A handheld pet feels a finger through the 1.5 mm plastic under its window, and this part picks up that touch and brings it to a spring contact on the circuit board. Take the case's middle as datum, x right, y up, z forward from the seam between its two shells. The plastic's inner face is at z 6.3, free from the lens's lower edge at y -4.4 down to a wall at y -12.9, and between x ±9.9, but for a rib at x 5.8 to 6.9 below y -11.8. The contact presses backward to forward with about 1 N at x 0, y -14.8, where two ribs at x ±1 offer support at z 2.12. The only way down is between that wall and the display's flex tail, which ends at y -11.8. We need 20,000 a year.

The pick-up needs area at the front and a firm landing 4.2 mm further back. One piece of adhesive copper foil, 0.1 mm thick, does both without a wire or a solder joint. It is blanked and its tab is bent in the same tool.

The pad is 18 x 6.5 mm and fills most of the free band. A fingertip over 65 mm² of it gives about 0.00885 x 2.9 x 65 / 1.5 = 1.1 pF.

The tab is 4 mm wide, so it covers both support ribs. It steps back 4.18 mm at y -12.7, close to the wall and about 0.85 mm clear of the flex tail, then runs out to y -16.4, which leaves 1.6 mm beyond the contact's centre. The bends have an inside radius of 0.4 mm, four times the foil's thickness, so soft copper takes them without cracking.

The part in build123d (millimetres):

```python
"""Touch electrode, from the middle of its pad's rear face, which lies at x 0, y -8.25, z 6.2 in the case."""

from build123d import *

FRONT_DEPTH = 5.8
LOWER_STEP_RISE = 1.1
UPPER_STEP_RISE = 0.9
FACE_Z = FRONT_DEPTH + LOWER_STEP_RISE + UPPER_STEP_RISE
WALL = 1.5
BEZEL_FLOOR = FACE_Z - WALL
LENS_T = 1.0
LENS_Z = BEZEL_FLOOR - LENS_T
GASKET_T = 1.0
GASKET_SQUEEZE = 0.32
DISPLAY_BOARD_T = 1.0
GLASS_T = 1.5
DISPLAY_PAD_T = 0.1
GLASS_Z = LENS_Z - GASKET_T * (1 - GASKET_SQUEEZE)
DISPLAY_FRONT = GLASS_Z - GLASS_T
DISPLAY_BACK = DISPLAY_FRONT - DISPLAY_BOARD_T
CONTACT_Z = DISPLAY_BACK - DISPLAY_PAD_T  # the tab's rear face in the case, where the spring contact presses
CUT_R = 0.8
ELECTRODE, ELECTRODE_T, ELECTRODE_Y = (18.0, 6.5), 0.1, -8.25
TAB_W = 4.0
TAB_LEG_Y = -12.7
TAB_END_Y = -16.4
TAB_BEND_R = 0.4
TAB_DROP = BEZEL_FLOOR - ELECTRODE_T - CONTACT_Z


def die_cut(size, thickness, opening=None):
    """A flat piece with round corners, from z = 0 up."""
    with BuildPart() as flat:
        with BuildSketch():
            RectangleRounded(*size, CUT_R)
            if opening:
                RectangleRounded(*opening, CUT_R / 2, mode=Mode.SUBTRACT)
        extrude(amount=thickness)
    return flat.part


def strip_section(corners, radius, thickness):
    """The section of a bent strip, from the corners of its middle line."""
    with BuildSketch() as section:
        with BuildLine():
            FilletPolyline(*corners, radius=radius + thickness / 2)
            offset(amount=thickness / 2, kind=Kind.INTERSECTION)
        make_face()
    return section.sketch


middle, leg = ELECTRODE_T / 2, TAB_LEG_Y - ELECTRODE_Y
with BuildPart() as electrode:
    add(die_cut(ELECTRODE, ELECTRODE_T))
    with BuildSketch(Plane.YZ):
        add(strip_section([(0, middle), (leg, middle), (leg, middle - TAB_DROP), (TAB_END_Y - ELECTRODE_Y, middle - TAB_DROP)], TAB_BEND_R, ELECTRODE_T))
    extrude(amount=TAB_W / 2, both=True)

result = electrode.part
```
